- A spinning tool that rubs and closes fresh sand-cement screed with its flat underside, at 300 rpm in either direction, while it sweeps sideways.
- Datum: the working face, upward positive, and the spindle's axis.
- Hub: 52 across and 16 high, seated 38 above the working face. It has a spigot 24 across and 10 long below, and three M5 screws on a 37 circle.
- The hub's M8 set screw, 7 above its seat, must be reached from the side with a key.
- A carriage plate stands 65.5 behind the axis, and the tool rises past it. The arm above begins at 89.
- A second drum on the same arm has its underside 5 above this working face.
- Loads: 6 N m, 250 N sideways at the working face, 700 N downward.
- Wet, abrasive mix. 150 a year; replaced when worn.

The tool should cover as much floor as it can, but sand must not jam between it and the plate behind. A diameter of 120 leaves 5.5 mm there.

I turn it from acetal. It slides well on the mix, takes up little water and is light on the end of an arm. The 700 N spread over the face is only 0.07 MPa, so wear decides its life, not strength. The body under the hub is 38 thick, 27.5 below the spigot's bore and 19.3 below the M5 holes, but wear can't use all of that. The lower edge has a 4 x 4 chamfer, which leads the mix under the face instead of scraping it off. It is gone after 4 mm of wear, and after 5 mm the second drum stands as low as this one. So the drum is replaced once 4 mm have worn off.

The spigot's bore centres the drum. Three M5 threads, 15 deep, carry 6 N m as 108 N each. Above the hub's seat a recess 100 wide leaves a rim 10 thick, and an 8 mm hole through that rim lets the key reach the set screw.

CAD program (build123d, mm):

```python
"""Rear drum."""

import math
from typing import NamedTuple
from build123d import *

DRUM_D, REAR_DRUM_TOP, REAR_DRUM_FLOOR, REAR_RECESS_D = 120, 52, 38, 100
DRUM_HUB_H = 16
DRUM_PCD = 37
DRUM_SPIGOT = (24, 10)
HUB_SCREW_Z = 7
LEFT = (-1, 0, 0)
DOWN = (0, 0, -1)
THREAD_PITCH = {3: 0.5, 4: 0.7, 5: 0.8, 6: 1, 8: 1.25, 10: 1.5}
CLEARANCE = {3: 3.4, 4: 4.5, 5: 5.5, 6: 6.6, 8: 9}
SUNK_HEAD = 2.24  # ISO 10642 head, in thread diameters


class Holes(NamedTuple):
    """A row of like holes, each from its mouth along one direction."""
    points: list
    along: tuple
    d: float
    depth: float
    kind: str  # plain, sunk, reamed, tapped (through) or blind (tapped)
    fine: float = 0  # the pitch of a fine thread


def plain(points, along, d, depth):
    return Holes(list(points), along, d, depth, "plain")


def sunk(points, along, size, depth):
    return Holes(list(points), along, size, depth, "sunk")


def blind(points, along, size, depth):
    return Holes(list(points), along, size, depth, "blind")


def circle_of(pcd, count, start=45):
    return [(pcd / 2 * math.cos(a), pcd / 2 * math.sin(a)) for a in (math.radians(start + 360 * k / count) for k in range(count))]


def facing(point, out, x_dir=None):
    return Plane(origin=point, x_dir=x_dir, z_dir=out).location


def drill(*rows):
    for row in rows:
        r = row.d / 2
        if row.kind == "sunk":
            bore, head = CLEARANCE[row.d] / 2, SUNK_HEAD * r
            wall = [(head, 0), (bore, bore - head), (bore, -row.depth), (0, -row.depth)]
        elif row.kind == "blind":
            pitch = THREAD_PITCH[row.d]
            core, floor = r - pitch / 2, -row.depth - 3 * pitch
            wall = [(r, 0), (r, -row.depth), (core, -row.depth), (core, floor), (0, floor - 0.6 * core)]
        elif row.kind == "reamed":
            wall = [(r, 0), (r, -row.depth - 1), (0, -row.depth - 1 - 0.6 * r)]
        else:
            wall = [(r, 0), (r, -row.depth), (0, -row.depth)]
        cutter = Solid.revolve(Face(Wire.make_polygon([(u, 0, v) for u, v in [(0, 0), *wall]])), 360, Axis.Z)
        with Locations(*[facing(p, -Vector(row.along)) for p in row.points]):
            add(cutter, mode=Mode.SUBTRACT)


def turned(outside, inside=()):
    """Revolves (diameter, z) points about z; both lists rise, and the axis closes what the bore leaves."""
    low, high = outside[0][1], outside[-1][1]
    bore = list(inside) or [(0, low), (0, high)]
    bore = [(0, low)] * (bore[0][1] > low) + bore + [(0, high)] * (bore[-1][1] < high)
    with BuildSketch(Plane.XZ) as section:
        Polygon(*[(d / 2, z) for d, z in [*outside, *bore[::-1]]], align=None)
    revolve(section.sketch, Axis.Z)


DRUM_SCREWS = sunk([(x, y, DRUM_HUB_H) for x, y in circle_of(DRUM_PCD, 3, 60)], DOWN, 5, DRUM_HUB_H)


def drum_holes(floor, recess):
    """Threads for the hub, and a way through the rim for the set screw's key."""
    return [blind([(x, y, floor) for x, y, _ in DRUM_SCREWS.points], DOWN, 5, 15), plain([(DRUM_D / 2, 0, floor + HUB_SCREW_Z)], LEFT, 8, (DRUM_D - recess) / 2 + 1)]


REAR_DRUM_HOLES = drum_holes(REAR_DRUM_FLOOR, REAR_RECESS_D)
SPIGOT_DEPTH = DRUM_SPIGOT[1] + 0.5
recess = lambda d, floor, top: [(0, floor - SPIGOT_DEPTH), (DRUM_SPIGOT[0], floor - SPIGOT_DEPTH), (DRUM_SPIGOT[0], floor - 0.5), (DRUM_SPIGOT[0] + 1, floor), (d, floor), (d, top - 1), (d + 2, top)]
REAR_DRUM = ([(DRUM_D - 8, 0), (DRUM_D, 4), (DRUM_D, REAR_DRUM_TOP - 1.5), (DRUM_D - 3, REAR_DRUM_TOP)], recess(REAR_RECESS_D, REAR_DRUM_FLOOR, REAR_DRUM_TOP))
profile = REAR_DRUM
holes = REAR_DRUM_HOLES

with BuildPart() as part:
    turned(*profile)
    drill(*holes)

result = part.part
```
